Inside a robot's wrist, a short shaft with a bevel gear at each end runs at 30° to a flat milled seat on a cover. A holder must stand on that seat and carry the shaft. Measure from the point where the shaft's line meets the seat. Two combined needle and angular contact bearings, 15 × 28 × 18 mm, have their outer ends 48 and 101 mm along the shaft.

Four M6 screws come through the cover 69 and 96 mm along the seat, 13 mm either side of the middle. Two 6 mm dowels stand on the middle line at 63 and 103 mm. The seat is 54 mm wide and runs from 32 to 128 mm, with round ends. The casting round the holder leaves a room 50 mm wide, whose roof is 23.7 mm from the shaft's line. At peak torque a bearing takes about 3.6 kN, at up to 2,570 rpm, in grease. The yearly need is 40.

The bearings' positions set a length of 53 mm, and the 30° angle sets a slanted foot. The block is milled from aluminium in a vise, with the foot cut as part of the outline, so no wedge or separate bracket adds error.

At 42 mm wide it leaves 7 mm of wall round each 28 mm bearing and fits the 54 mm seat, with 4 mm free on each side in the 50 mm room. Its top lies 21 mm from the shaft's line, 2.7 mm under the roof. Each bearing seat is bored from its own end, 18 mm deep. Between them a 24 mm bore leaves 2 mm shoulders, which take the thrust in both directions. The seats have 0.008 mm of clearance, so the outer rings slip in and the shoulders locate them.

The foot has four M6 threads 15 mm deep, since aluminium needs a long grip. Its two dowel holes are reamed slightly under size to hold their pins. The foot sets the 30°, the pins fix the block's place and heading on the seat, and the screws only clamp.

CAD program (FreeCAD, mm):

```python
"""Shaft block. In the inclined shaft's own frame: z runs along the shaft, from 36 mm before the point where its line meets the seat.
The screws' and dowels' x runs along the seat, from 31.2 mm before that point. The slanted foot faces -x and stands on the side cover. Its bearings' needles lie outward, and bear 3.6 kN of their 13.6 at peak torque."""

import math
import FreeCAD as App
import Part
from FreeCAD import Vector

PITCH = {3: 0.5, 4: 0.7, 5: 0.8, 6: 1, 8: 1.25, 10: 1.5, 12: 1.75, 16: 2, 20: 2.5}
TAP_DRILL = {3: 2.5, 4: 3.3, 5: 4.2, 6: 5, 8: 6.8, 10: 8.5, 12: 10.2, 16: 14, 20: 17.5}
SLIP = 0.008  # clearance round an outer ring that a shoulder locates, so that only the inner ring's fit takes from the bearing's play
DOWEL_GRIP = 0.015  # a dowel that nothing shuts in sits in a hole reamed this far under its size
LEAD_IN = 0.8
BEARINGS = {"6008": (40, 68, 15), "6010": (50, 80, 16), "6012": (60, 95, 18), "6203": (17, 40, 12), "6805": (25, 37, 7), "6811": (55, 72, 9), "6812": (60, 78, 10),
            "6816": (80, 100, 10), "6903": (17, 30, 7), "7205": (25, 52, 15), "NKIA5902": (15, 28, 18), "RB9016": (90, 130, 16), "ZKLF2068": (20, 68, 28)}
INCLINE = 30
APEX_Y = -130
BLOCK_S = (84, 137)
BLOCK_W = 42
BLOCK_SEAT_Y = -112
BLOCK_SCREWS = [(x, y) for x in (100, 127) for y in (13, -13)]
BLOCK_DOWELS = [(94, 0), (134, 0)]
ON_SIDE = App.Placement(Vector(0, 0, 0), App.Rotation(Vector(1, 0, 0), 90))


def polar(r, angle):
    return r * math.cos(math.radians(angle)), r * math.sin(math.radians(angle))


def seat(d, z0, z1):
    """A bore that centres something, with a lead-in at its mouth z0."""
    way = math.copysign(1, z1 - z0)
    axis = Vector(0, 0, way)
    lead = Part.makeCone(d / 2 + LEAD_IN, d / 2, LEAD_IN, Vector(0, 0, z0), axis)
    ring = Part.makeCylinder(d / 2, abs(z1 - z0) - LEAD_IN, Vector(0, 0, z0 + way * LEAD_IN), axis)
    return lead.fuse(ring)


def tapped(m, x, y, z, depth):
    """A blind thread down from z, with the tap drill's run-on and point."""
    core, end = TAP_DRILL[m] / 2, depth + 2 * PITCH[m]
    down = Vector(0, 0, -1)
    thread = Part.makeCylinder(m / 2, depth, Vector(x, y, z), down)
    run_on = Part.makeCylinder(core, end - depth, Vector(x, y, z - depth), down)
    point = Part.makeCone(core, 0, 0.6 * core, Vector(x, y, z - end), down)
    return thread.multiFuse([run_on, point])


INCLINED = App.Placement(Vector(0, APEX_Y, 0),
                         App.Rotation(Vector(*polar(1, INCLINE + 90), 0), Vector(0, 0, 1), Vector(*polar(1, INCLINE), 0), "ZXY"))
BLOCK_FOOT = INCLINED.inverse() * ON_SIDE
BLOCK_BORE, BLOCK_SEAT, BLOCK_FLOORS = 24, BEARINGS["NKIA5902"][1] + SLIP, (BLOCK_S[0] + BEARINGS["NKIA5902"][2], BLOCK_S[1] - BEARINGS["NKIA5902"][2])

half = BLOCK_W / 2
foot = lambda s: (BLOCK_SEAT_Y - APEX_Y - s * math.sin(math.radians(INCLINE))) / math.cos(math.radians(INCLINE))
outline = [(foot(BLOCK_S[0]), BLOCK_S[0]), (half, BLOCK_S[0]), (half, BLOCK_S[1]), (foot(BLOCK_S[1]), BLOCK_S[1])]
points = [Vector(x, -half, z) for x, z in outline]
holder = Part.Face(Part.makePolygon(points + points[:1])).extrude(Vector(0, BLOCK_W, 0))

holder = holder.cut(Part.makeCylinder(BLOCK_BORE / 2, BLOCK_S[1] - BLOCK_S[0], Vector(0, 0, BLOCK_S[0])))
for mouth, floor in zip(BLOCK_S, BLOCK_FLOORS):
    holder = holder.cut(seat(BLOCK_SEAT, mouth, floor))

foot_holes = [tapped(6, x, y, -BLOCK_SEAT_Y, 15) for x, y in BLOCK_SCREWS]
foot_holes += [Part.makeCylinder((6 - DOWEL_GRIP) / 2, 8, Vector(x, y, -BLOCK_SEAT_Y - 8)) for x, y in BLOCK_DOWELS]
for hole in foot_holes:
    holder = holder.cut(hole.transformed(BLOCK_FOOT.toMatrix()))

result = holder.removeSplitter()
Part.show(result)
```
